For grinding arcs, a worm turns the jig grinder's stopped spindle; otherwise it must be out of mesh. Design the sleeve that carries the worm and moves it in and out by hand.

Lengths run forward from the spindle's axis:
- Housing bore: 38 mm, front to back, its axis 86.5 mm right of the spindle's. It opens at 84 mm.
- Worm: 24 mm in diameter, ending at 11.9 mm. Its 13.95 mm shaft runs forward to a handwheel hub at 96.1 mm.
- Worm wheel: 144 teeth, module 1, 146 mm outside. Axes 83 mm apart in mesh, at least 87 mm out of it.
- An M8 lock screw from the right, at 20 mm, must fix both settings and keep the sleeve in as it turns.

Worst load, a start in mesh: 18 N m / 0.072 m = 250 N along the worm. Oiled. 120 a year.

An eccentric sleeve does it with one turned part in steel C45. The 14 mm bore lies 3.5 mm off the outside's axis, so half a turn moves the worm from 83 to 90 mm. Its tips then clear the wheel's by 90 - 73 - 12 = 5 mm.

The front runs in the housing at 37.95 mm. The inner 30 mm is only 28 mm in diameter: it passes the wheel with 0.5 mm, while the full 38 mm would cut into the teeth. 

A 44 mm collar outside the bore stops the sleeve going in and gives the hand a grip. The sleeve reaches from 12 to 96 mm, which gives the worm 0.2 mm of end play.

The lock screw runs in a groove 1 mm deep, with two seats 0.5 mm deeper, half a turn apart. Backed off half a turn, 0.63 mm, it leaves the seat but still holds the sleeve in.

The part in FreeCAD (millimetres):

```python
"""Worm sleeve, as it stands out of mesh.

z runs forward from the spindle's axis; x runs to the right from the worm's axis, 90 mm right of the spindle's.
"""

import FreeCAD as App
import Part
from FreeCAD import Vector

X = Vector(1, 0, 0)
Z = Vector(0, 0, 1)
PLAY = 0.05
WORM_THROW = 3.5
WORM_SEAT = 84
WORM_LOCK_Y = 20


def hole(d, at, way, depth):
    cylinder = Part.makeCylinder(d / 2, depth, at, way)
    cylinder.rotate(at, way, 90)  # the seam lies at the side, clear of the groove wall
    return cylinder


def bore(d, zs, at=(0, 0)):
    return Part.makeCylinder(d / 2, zs[1] - zs[0], Vector(*at, zs[0]), Z)


def turned(points, at):
    """A profile (r, z) revolved about the z of that place."""
    corners = [at + Vector(r, 0, z) for r, z in points]
    return Part.Face(Part.makePolygon(corners + corners[:1])).revolve(at, Z, 360)


# half a turn swings the worm into mesh; the lock screw runs in the groove, and has a seat for each setting
sleeve = turned([
    (0, 12), (13.5, 12), (14, 12.5),
    (14, WORM_LOCK_Y - 4.5), (13, WORM_LOCK_Y - 4.5),
    (13, WORM_LOCK_Y + 4.5), (14, WORM_LOCK_Y + 4.5),
    (14, 42), (18 - PLAY / 2, 42), (19 - PLAY / 2, 43),
    (19 - PLAY / 2, WORM_SEAT + 0.1), (22, WORM_SEAT + 0.1),
    (22, 95), (21, 96), (0, 96),
], Vector(-WORM_THROW, 0, 0))
for s in (1, -1):
    sleeve = sleeve.cut(hole(8.1, Vector(s * 12.5 - WORM_THROW, 0, WORM_LOCK_Y), X * s, 3))
sleeve = sleeve.cut(bore(14, (12, 96)))

result = sleeve
Part.show(result)
```
